Inside a glider's fin, an upright link joins the bellcrank to the elevator's lever. The lower pin is at z = 71 mm and the upper one at z = 266 mm, directly above it.

Both ends carry bought nylon clevises with M2 threads. The rod's end sits 13 mm from each clevis pin, with 7 mm of thread engaged, and an M2 lock nut goes behind each clevis. The length must be adjustable when the elevator is trimmed. A stalled servo pushes or pulls with 28 N. The fin is not sealed, so damp air gets in. One is needed per aircraft, 60 a year.

Pushing is the hard case, because a thin link bows before it breaks. Over the 195 mm between pins, 2 mm steel wire buckles at π² x 193,000 x 0.785 / 195² = 39 N, which is above the 28 N asked. At 1.5 mm it would buckle near 12 N and fail. Two millimetres also suits the M2 clevises directly.

The pins lie one above the other, so the link is a straight length of stock: 195 - 2 x 13 = 169 mm, cut off and threaded. Each thread is 10 mm long. Seven go into the clevis, and three are left for the lock nut and for trimming.

Stainless steel 304 stands the damp without a coating, which would clog so fine a thread.

CAD program (FreeCAD, mm):

```python
"""Elevator link. Drawn lying along +Y with its lower end at the origin; in the fin it stands upright, with that end at z = 84."""

import FreeCAD as App
import Part
from FreeCAD import Vector

ROD_D = 2
ROD_THREAD = 7
CLEVIS_L = 20
ROD_END = CLEVIS_L - ROD_THREAD  # from a clevis pin to the rod's end
CRANK_Z = 71
LEVER_Z = 266
ELEVATOR_LINK_L = LEVER_Z - CRANK_Z - 2 * ROD_END
length = ELEVATOR_LINK_L

wire = Part.makeCylinder(ROD_D / 2, length, Vector(0, 0, 0), Vector(0, 1, 0))

result = wire
Part.show(result)
```
